Lower lid of a miniature servo. It closes the electronics bay, supports the circuit board and grips the lead. Sizes in mm from the middle of the outer base, x toward the lead, z up.
- Mates with the body at z 4.1: plan 21.5 x 11.7, rebate 20.4 x 10.6 and 0.6 high.
- Body's catches: upward-facing ledges at z 8.40, inner edges at y ±4.41, x ±8.6.
- Board: 10.6 x 9.2 x 0.8, middle of its underside at x 4.3, z 4.5, rising 12 degrees toward the lead. From x 7.8 on it narrows to 5.7, to pass between the latch legs. The body holds it down from above.
- Motor's rear face: z 2.1 at x -5.51.
- Lead: flat ribbon 3.6 x 1.2, lying on the seam and leaving through a notch in the body's +x wall, 3.7 wide and 1.2 high from the seam.
- Load: 15 N tug on the lead, at worst straight down.
- Passes a 22.0 x 12.2 panel cut-out; ordinary damp air.
- 500,000 a year; never reopened in normal use.

A downward tug tries to peel this lid off at the lead end. Four latch legs in the corners therefore carry barbs with square backs. The lead lies outside the nearer pair, which therefore takes about 17 N, or 30 MPa on the barbs. Each leg is 1.1 mm thick and bends 0.24 mm on entry, a strain of about 2.1 per cent, which ABS takes once.

The lid is injection moulded with 1.1 mm walls, and slides form the barbs. The corners under the legs are solid, 2.75 x 2.6 mm in plan, so they cool last and may show sink marks. A stepped lip locates it in the body, and crush ribs take up the play. The lip is interrupted at the legs and at the lead.

Where the ribbon crosses the wall, a 0.3 mm ridge squeezes it by a quarter. Slanted ribs carry the board at its 12 degrees, with a stop at the low end. Another rib ends 0.1 mm behind the motor, so the motor can't back out of its seat.

CAD program (build123d, mm):

```python
"""Bottom cover."""

import math
from build123d import *

LENGTH = 21.5
WIDTH = 11.7
CORNER, INNER_CORNER = 1.3, 0.45
WALL = 1.1
EDGE, INNER_EDGE = 0.35, 0.25  # the outer edges are rounded to 1.5 times EDGE, the inner ones to INNER_EDGE
LOW_SEAM = 4.1
COVER_DRAFT, DRAFT = 1, 0.5
BOTTOM_SLOPE = 3.1
SLOPE_ANGLE = 45
PLAY = 0.1  # between moulded faces that locate nothing
LIP_H, LIP_PLAY = 0.5, 0.05  # stepped rim at the seam
CRUSH, CRUSH_R, CRUSH_X, CRUSH_Y = 0.04, 0.25, 6.5, 2.5  # eight ribs on the lip are so much too wide for the rebate, and dowel the seam
DECK_TOP, DECK_T = 13.2, WALL
DECK_UNDER = DECK_TOP - DECK_T
RIB = 1.2
LEAD_IN = 0.3
LEG_W, LEG_T, LEG_ROOT_R = 1.2, WALL, 0.25
LEG_FREE, LEG_L = 4.35, 4.95  # from the seam to the barb, and to the tip
BARB = 0.3
BARB_LAND = 0.25
BARB_CREST = LEG_FREE + BARB * math.tan(math.radians(COVER_DRAFT))
TOP_LEG_X = 9.2
LOW_LEG_X, LOW_LEG_Y = TOP_LEG_X - LEG_W / 2, 4.35  # middle, outer face
FINE = 0.2
COARSE = 0.4
MOTOR_TEETH, FIRST_TEETH = 8, 42
THIRD_PINION, OUTPUT_TEETH = 7, 20
CENTRE_PLAY = 0.02
MOTOR_CENTRE_PLAY = 0.04  # the gear train's sizes serve here only to place the motor
CENTRES = COARSE * (THIRD_PINION + OUTPUT_TEETH) / 2
OUTPUT_X = LENGTH / 2 - 5.8
PIN_X = OUTPUT_X - CENTRES - CENTRE_PLAY
MOTOR_X = PIN_X - FINE * (MOTOR_TEETH + FIRST_TEETH) / 2 - MOTOR_CENTRE_PLAY
MOTOR_D = 8
MOTOR_L = 10
BOARD_L = 10.6
BOARD_T = 0.8
BOARD_SLANT = 12
BOARD_X, BOARD_Z = 4.3, 4.5  # middle of its underside
REST_Y, REST_X, REST_TOP = 4.1, 6.9, 5.3  # ribs that carry it
CORE_D = 1.2
NOTCH_W = 3 * CORE_D + PLAY
NIP_W, NIP_H = 0.5, 0.3  # ridge on the bottom cover that squeezes the ribbon by a quarter
FOOT = (Align.CENTER, Align.CENTER, Align.MIN)
CORNERS = [(1, 1), (1, -1), (-1, 1), (-1, -1)]
BOARD_PLACE = Location((BOARD_X, 0, BOARD_Z), (0, -BOARD_SLANT, 0))


def level(z):
    return Plane.XY.offset(z)


def lean(height, angle=DRAFT):
    return height * math.tan(math.radians(angle))


def outline(inset):
    """The case's plan at the low seam, so far inside its skin."""
    with BuildSketch() as plan:
        RectangleRounded(LENGTH - 2 * inset, WIDTH - 2 * inset, max(CORNER - inset, INNER_CORNER))
    return plan.sketch


def block(x0, x1, y0, y1, z0, z1, angle=DRAFT):
    """A rib or post that tapers from its plan at z0 toward z1."""
    with BuildPart() as rib:
        with BuildSketch(level(z0)):
            with Locations(((x0 + x1) / 2, (y0 + y1) / 2)):
                Rectangle(abs(x1 - x0), abs(y1 - y0))
        extrude(amount=z1 - z0, taper=angle)
    return rib.part


def latch_leg():
    """A leg that stands on z = 0 with its outer face on y = 0 and its barb toward +y."""
    foot = 2 * LEG_ROOT_R
    with BuildPart() as leg:
        with BuildSketch(Plane.YZ) as side:
            Polygon((-LEG_T, 0), (-LEG_T, -PLAY), (foot, -PLAY), (foot, 0), (0, 0), (0, LEG_FREE), (BARB, BARB_CREST),
                    (BARB - lean(BARB_LAND, COVER_DRAFT), BARB_CREST + BARB_LAND), (0, LEG_L), (-LEG_T + LEAD_IN / 2, LEG_L), (-LEG_T + lean(LEG_FREE), LEG_FREE), align=None)
            fillet(side.vertices().sort_by_distance((0, 0, 0))[0], LEG_ROOT_R)
        extrude(amount=LEG_W, both=True)
        add(block(-LEG_W / 2, LEG_W / 2, -2 * LEG_T, 2 * LEG_T, -PLAY, LEG_L), mode=Mode.INTERSECT)
    return leg.part


def low_leg_place(sx, sy):
    return Plane((sx * LOW_LEG_X, sy * LOW_LEG_Y, LOW_SEAM), x_dir=(sy, 0, 0), z_dir=(0, 0, 1))


def crush_ribs(inset, seam):
    """Round ribs with a lead-in, on a lip whose rebate lies so far inside the skin."""
    x, y = (size / 2 - inset + CRUSH - CRUSH_R for size in (LENGTH, WIDTH))
    with BuildPart() as rib:
        Cone(CRUSH_R, CRUSH_R - lean(LIP_H), LIP_H, align=FOOT)
        chamfer(rib.edges().group_by(Axis.Z)[-1], LEAD_IN / 2)
    return [Pos(sx * a, sy * b, seam) * rib.part for sx, sy in CORNERS for a, b in ((CRUSH_X, y), (x, CRUSH_Y))]


def bottom_form(inset=0):
    """The bottom cover's skin, or the room so far inside it."""
    crease = LENGTH / 2 - BOTTOM_SLOPE - lean(inset, SLOPE_ANGLE / 2)
    with BuildPart() as form:
        extrude(level(LOW_SEAM) * outline(inset), amount=inset - LOW_SEAM, taper=COVER_DRAFT)
        split(bisect_by=Plane((crease, 0, inset), z_dir=(lean(1, SLOPE_ANGLE), 0, -1)), keep=Keep.BOTTOM)
        fillet([e for f in form.faces() if f.normal_at().Z < -0.5 for e in f.edges()], INNER_EDGE if inset else 1.5 * EDGE)
    return form.part


within, grow = bottom_form(WALL / 2), lean(LOW_SEAM)
low_end = (BOARD_PLACE * Pos(-BOARD_L / 2, 0, BOARD_T / 2)).position
with BuildPart() as cover:
    add(bottom_form())
    extrude(level(LOW_SEAM) * outline(WALL / 2 + LIP_PLAY), amount=LIP_H, taper=3)
    add(crush_ribs(WALL / 2, LOW_SEAM))
    add(bottom_form(WALL), mode=Mode.SUBTRACT)
    extrude(level(LOW_SEAM) * outline(WALL), amount=LIP_H, mode=Mode.SUBTRACT)
    # the lip stops at the lead and at the latch legs
    with Locations((LENGTH / 2, 0, LOW_SEAM)):
        Box(4 * WALL, NOTCH_W + 2 * PLAY, LIP_H, align=FOOT, mode=Mode.SUBTRACT)
    with Locations(level(LOW_SEAM)), GridLocations(2 * LOW_LEG_X, WIDTH, 2, 2):
        Box(LEG_W + 2 * PLAY, 4 * WALL, LIP_H, align=FOOT, mode=Mode.SUBTRACT)
    # ridge that grips the lead
    add(block((LENGTH - WALL - NIP_W) / 2, (LENGTH - WALL + NIP_W) / 2, -1.5 * CORE_D, 1.5 * CORE_D, LOW_SEAM, LOW_SEAM + NIP_H, 20))
    # corner posts and their latch legs
    for sx, sy in CORNERS:
        add(block(sx * (LOW_LEG_X - LEG_W / 2 - grow), sx * LENGTH, sy * (LOW_LEG_Y - LEG_T - grow), sy * WIDTH, 0, LOW_SEAM) & within)
        with Locations(low_leg_place(sx, sy)):
            add(latch_leg())
    # slanted rests of the board, with a stop at its low end
    for side in (1, -1):
        with BuildPart(mode=Mode.PRIVATE) as rests:
            for x0, x1 in ((low_end.X - RIB, low_end.X + RIB), (REST_X - RIB / 2, REST_X + RIB / 2)):
                add(block(x0, x1, side * REST_Y, side * (WIDTH / 2 - WALL), WALL / 2, REST_TOP))
                add(block(x0, x1, side * REST_Y, side * (WIDTH / 2 - WALL / 2), WALL / 2, REST_TOP) & within)
            with Locations(BOARD_PLACE):
                Box(BOARD_L + 2 * PLAY, WIDTH, 4 * BOARD_T, align=FOOT, mode=Mode.SUBTRACT)
            with Locations((low_end.X, 0, LOW_SEAM)):
                Box(4 * RIB, WIDTH, LOW_SEAM, align=FOOT, mode=Mode.SUBTRACT)
            with Locations((low_end.X + RIB + PLAY / 2, 0, low_end.Z - BOARD_T / 4)):
                Box(2 * RIB, WIDTH, LOW_SEAM, align=FOOT, mode=Mode.SUBTRACT)
        add(rests.part)
    # rib that backs the motor's end cap
    add(block(MOTOR_X - MOTOR_D / 4, MOTOR_X + MOTOR_D / 4, -RIB / 2, RIB / 2, WALL / 2, DECK_UNDER - MOTOR_L - PLAY, COVER_DRAFT))

result = cover.part
```
